A leg's fork must be joined to its eye by a removable pin that also squeezes the fork's cheeks, with 6 kN, onto a hardened sleeve between them. The fork is 34 mm wide over its cheeks and 16 mm between them, with 7 mm bores throughout, sleeve included; from the fork's middle, the fitted pin has 32 mm of room each way before the next pivot, and on its head's side 70 mm are clear for putting it in and drawing it out. The leg loads the pivot with up to 1,800 N in both directions, beyond what friction in the clamped faces alone will hold, and 360 pins a year are fitted with hand tools.

Clamping calls for a bolt, and the rest of the 1,800 N calls for a fitted shank, so this is both. The shank is 6.98 mm in the 7 mm bores and 32 mm long. It reaches through the sleeve and well into the far cheek, but ends 2 mm short of the outside, so that the nut draws on the fork and not on a shoulder.

An M6 thread takes a washer and a full-height locknut; at 45 mm under the head, the pin ends just past that nut. A relief of 4.5 mm behind the thread is the weakest section: 6,000 N / 15.9 mm² = 377 MPa. That rules out mild steel, so the pin is turned from quenched and tempered 42CrMo4, with 0.5 mm fillets in the relief.

The head is 12 mm across and 5 mm high, with a broached 5 mm hexagon socket, since a key needs no room round the head.

CAD program (build123d, mm):

```python
"""Pivot pin. Its head bears on the fork at z = 0, and its thread points down; the fork's middle is at z = -17."""

import math
from build123d import *

LEAD_IN = 0.5
EDGE = 0.3
DRILL_POINT = 140
PIN_HEAD_D, PIN_HEAD_T, PIN_KEY, PIN_SOCKET = 12, 5, 5, 3
PIN_THREAD, PIN_L = 6, 45
PIN_D, PIN_PLAIN = 7, 32  # the fitted shank runs through the near cheek and the sleeve, and ends 2 short of the far cheek's outside
PIN_RELIEF_D, PIN_RELIEF_FILLET = 4.5, 0.5  # behind the thread
PIN_PLAY = 0.02  # in the cheeks and the sleeve, until the nut is tight


def contour(section):
    """The corners (r, z) of a half section that is given as (diameter, z) or (diameter, z, chamfer)."""
    points = [(c[0] / 2, c[1]) for c in section]
    result = []
    for k, corner in enumerate(section):
        here = points[k]
        if len(corner) == 2:
            result.append(here)
            continue
        for other in (points[k - 1], points[(k + 1) % len(points)]):
            share = corner[2] / math.dist(here, other)
            result.append(tuple(a + (b - a) * share for a, b in zip(here, other)))
    return result


def half_section(section):
    """The sketch that is revolved about z."""
    with BuildSketch(Plane.XZ) as sketch:
        with BuildLine():
            Polyline(*contour(section), close=True)
        make_face()
    return sketch.sketch


def point_length(d):
    return d / 2 / math.tan(math.radians(DRILL_POINT / 2))


def bore_out(*steps):
    """Cuts a hole along -z at the present places; steps are (diameter, depth) from the mouth inward."""
    with BuildPart(mode=Mode.PRIVATE) as cutter:
        revolve(half_section([(0, 0), *((d, -depth) for d, depth in steps), *([(0, -steps[-1][1])] if steps[-1][0] else [])]), Axis.Z)
    add(cutter.part, mode=Mode.SUBTRACT)


PIN = [(0, -PIN_L), (PIN_THREAD, -PIN_L, 0.8), (PIN_THREAD, -PIN_PLAIN - 2), (PIN_RELIEF_D, -PIN_PLAIN - 2), (PIN_RELIEF_D, -PIN_PLAIN), (PIN_D - PIN_PLAY, -PIN_PLAIN, LEAD_IN),
       (PIN_D - PIN_PLAY, 0), (PIN_HEAD_D, 0, EDGE), (PIN_HEAD_D, PIN_HEAD_T, LEAD_IN), (0, PIN_HEAD_T)]
PIN_CHIP_ROOM = 0.5

with BuildPart() as pin:
    revolve(half_section(PIN), Axis.Z)
    fillet(pin.edges().filter_by(GeomType.CIRCLE).filter_by(lambda edge: math.isclose(2 * edge.radius, PIN_RELIEF_D)), PIN_RELIEF_FILLET)
    with Locations((0, 0, PIN_HEAD_T)):
        bore_out((PIN_KEY, 0), (PIN_KEY, PIN_SOCKET + PIN_CHIP_ROOM), (0, PIN_SOCKET + PIN_CHIP_ROOM + point_length(PIN_KEY)))
    with BuildSketch(Plane.XY.offset(PIN_HEAD_T)):
        RegularPolygon(PIN_KEY / 2 + 0.02, 6, major_radius=False)
    extrude(amount=-PIN_SOCKET, mode=Mode.SUBTRACT)

result = pin.part
```
